Design the middle housing of a servo motor, 20,000 a year. It grips the steel stator and joins two end pieces, 52 mm apart. Datum: front face, on the axis.

- Stator: 72.1 mm across, z 7.5 to 42.5, windings 70.8 across beyond it; 3.82 N m. Hot, it is 90 K above 20 °C, the housing 80 K. A radial 2 mm pin keys it at z 22.3, +y side.
- End pieces: spigots 71.96 mm, 2.5 long, each with a 72 x 1 O-ring; 2 mm dowels at (37.4, 13), 2.5 proud.
- M4 screws pass at (35.3, 20.8), M3 screw tips enter 2 mm at the rear at (20.8, 35.3); both repeat every 90°.
- Cable outlet on the −x side: seat 39.7 from the axis, 22 wide, from z 40 rearward; M2.5 screw at z 42.5, y −8.5; 7.4 mm rubber bush at z 46.9.
- Outside: 80 mm square. M6 heads, 10 mm across, on a 90 mm circle need straight access. Splash-proof.

The section is constant apart from its ends, so I extrude it in 6063-T6, saw it and bore it. Aluminium also spreads the stator's heat.

The 80 mm square has its corners cut back to a 39 mm radius, which clears the M6 heads by 1 mm. That leaves a 3 mm wall there and 4 mm at the flats. Eight lobes carry the 4.5 mm screw holes.

The bore is 72 mm, 0.1 under the stator, for a shrink fit. Hot, aluminium grows 0.135 mm and steel 0.076, so about 0.04 mm of grip remains. Hoop stress averages at most 0.1/72 × 70,000 = 97 MPa. A 71.2 mm land ends at z 7.5 as the stator's stop.

Each end has a seat 74.8 mm across and 0.75 deep, which squeezes the O-ring by a quarter. The outlet's seat is milled 0.3 mm into the side. Its M2.5 hole is blind, 4.1 deep, so no water follows the thread. The lead hole is 7 mm, tight on the bush.

The model, in build123d:

```python
"""Frame."""

import math
from build123d import *

square = 80
lobe = 25.5  # half the width of a side face
barrel_r = 39  # floor of the corner reliefs
lobe_round, relief_round = 2, 2.5
lead_in = 0.5
small_lead_in = 0.3
screw_out, screw_along = 35.3, 20.8  # every lobe has a hole; tie screws and cover screws take turns
dowel_xy = (37.4, 13)
dowel_d = 2
dowel_hole_d = 2.2
dowel_hole_depth = 3.5
clear = {2.5: 2.9, 3: 3.4, 4: 4.5}  # clearance holes
pitch = {2.5: 0.45, 2.6: 0.45, 3: 0.5, 4: 0.7, 10: 1}
frame_at = 11
bracket_at = 63
stack_at = 18.5
power_at = 59.5
lead_hole_at = 57.9
plate = 8
frame_length = bracket_at - frame_at
frame_bore = 72  # H6
land_d, land_long, land_ramp, land_relief = 71.2, 3.5, 1.2, 0.2  # shoulder that the stator stops on
seal_depth = 0.75
seal_seat_d = 74.8
lead_hole_d = 7
block_screw = (6, 8.5)
block_seat_x, block_seat_at, block_seat_wide, seat_round = 39.7, 50, 23.5, 3  # milled in frame and bracket, from their fits: level within 0.06
label_at = 33.3
TOP = (Align.CENTER, Align.CENTER, Align.MAX)


def polar(r, angle):
    return r * math.cos(math.radians(angle)), r * math.sin(math.radians(angle))


def turned(x, y, angle):
    return polar(math.hypot(x, y), math.degrees(math.atan2(y, x)) + angle)


def slope(angle):
    return math.tan(math.radians(angle))


tie_holes = [turned(screw_out, screw_along, 90 * k) for k in range(4)]
cover_holes = [turned(screw_along, screw_out, 90 * k) for k in range(4)]
block_holes = [(side * block_screw[0], side * block_screw[1]) for side in (-1, 1)]
side_thread_deep, side_drill_deep = 3.4, 4.1  # blind, M2.5


def outlet_side(x):
    """The side face with the outlets: its x runs along the shaft, its z points outward."""
    return Plane(origin=(-x, 0, 0), x_dir=(0, 0, 1), z_dir=(-1, 0, 0))


def body_section():
    """Square with its corners relieved for the mounting bolts, which leaves eight lobes."""
    with BuildSketch() as section:
        Rectangle(square, 2 * lobe)
        Rectangle(2 * lobe, square)
        Circle(barrel_r)
        fillet([v for v in section.vertices() if math.hypot(v.X, v.Y) > square / 2], lobe_round)
        fillet([v for v in section.vertices() if abs(math.hypot(v.X, v.Y) - barrel_r) < 0.01], relief_round)
    return section.sketch


def half_section(points):
    """An outline of (r, z) to revolve; a third number rounds that corner."""
    with BuildSketch(Plane.XZ) as section:
        with BuildLine():
            Polyline(*[p[:2] for p in points], close=True)
        make_face()
        for r, z, radius in (p for p in points if len(p) == 3):
            fillet(section.vertices().sort_by_distance((r, z, 0))[0], radius)
    return section.sketch


def drill_section(d, deep, angle=118):
    """A blind hole with its point, from z = 0 downward."""
    return half_section([(0, 0), (d / 2, 0), (d / 2, -deep), (0, -deep - d / 2 / slope(angle / 2))])


def blind_hole(d, deep, thread=0, thread_deep=0, angle=118):
    with BuildPart() as hole:
        revolve(drill_section(d, deep, angle), Axis.Z)
        if thread:
            Cylinder(thread / 2, thread_deep, align=TOP)
    return hole.part


def land_outline():
    """(r, z) from the front: a ramp, the land, its shoulder and the relief behind it."""
    bore, land, shoulder = frame_bore / 2, land_d / 2, stack_at - frame_at
    return [(bore, shoulder - land_long - land_ramp), (land, shoulder - land_long), (land, shoulder),
            (bore + land_relief, shoulder), (bore + land_relief, shoulder + lead_in), (bore, shoulder + lead_in + land_ramp)]


bore, seat = frame_bore / 2, seal_seat_d / 2
end = [(seat, 0), (seat, seal_depth), (bore + small_lead_in, seal_depth), (bore, seal_depth + small_lead_in)]
with BuildPart() as frame:
    extrude(body_section(), amount=frame_length)
    revolve(half_section([(0, 0), *end, *land_outline(), *[(r, frame_length - z) for r, z in reversed(end)], (0, frame_length)]), Axis.Z, mode=Mode.SUBTRACT)
    with Locations(*tie_holes, *cover_holes):
        Hole(clear[4] / 2)
    with Locations(Pos(*dowel_xy, frame_length), Pos(*dowel_xy, 0) * Rot(180, 0, 0)):
        add(blind_hole(dowel_hole_d, dowel_hole_depth), mode=Mode.SUBTRACT)
    with BuildSketch(Plane.ZX.offset(square / 2)):
        with Locations((label_at - frame_at, 0)):
            Circle(dowel_d / 2)
    extrude(amount=-plate, mode=Mode.SUBTRACT)
    # seat of the power outlet, the way for the leads, and one of its screws
    with BuildSketch(outlet_side(block_seat_x)):
        with Locations((block_seat_at - frame_at, 0)):
            RectangleRounded(frame_length, block_seat_wide, seat_round, align=(Align.MIN, Align.CENTER))
    extrude(amount=1, mode=Mode.SUBTRACT)
    with BuildSketch(outlet_side(block_seat_x)):
        with Locations((lead_hole_at - frame_at, 0)):
            Circle(lead_hole_d / 2)
    extrude(amount=-plate, mode=Mode.SUBTRACT)
    with Locations(outlet_side(block_seat_x)):
        with Locations((power_at - frame_at + block_holes[0][0], block_holes[0][1])):
            add(blind_hole(2.5 - pitch[2.5], side_drill_deep, 2.5, side_thread_deep, angle=180), mode=Mode.SUBTRACT)

result = frame.part
```
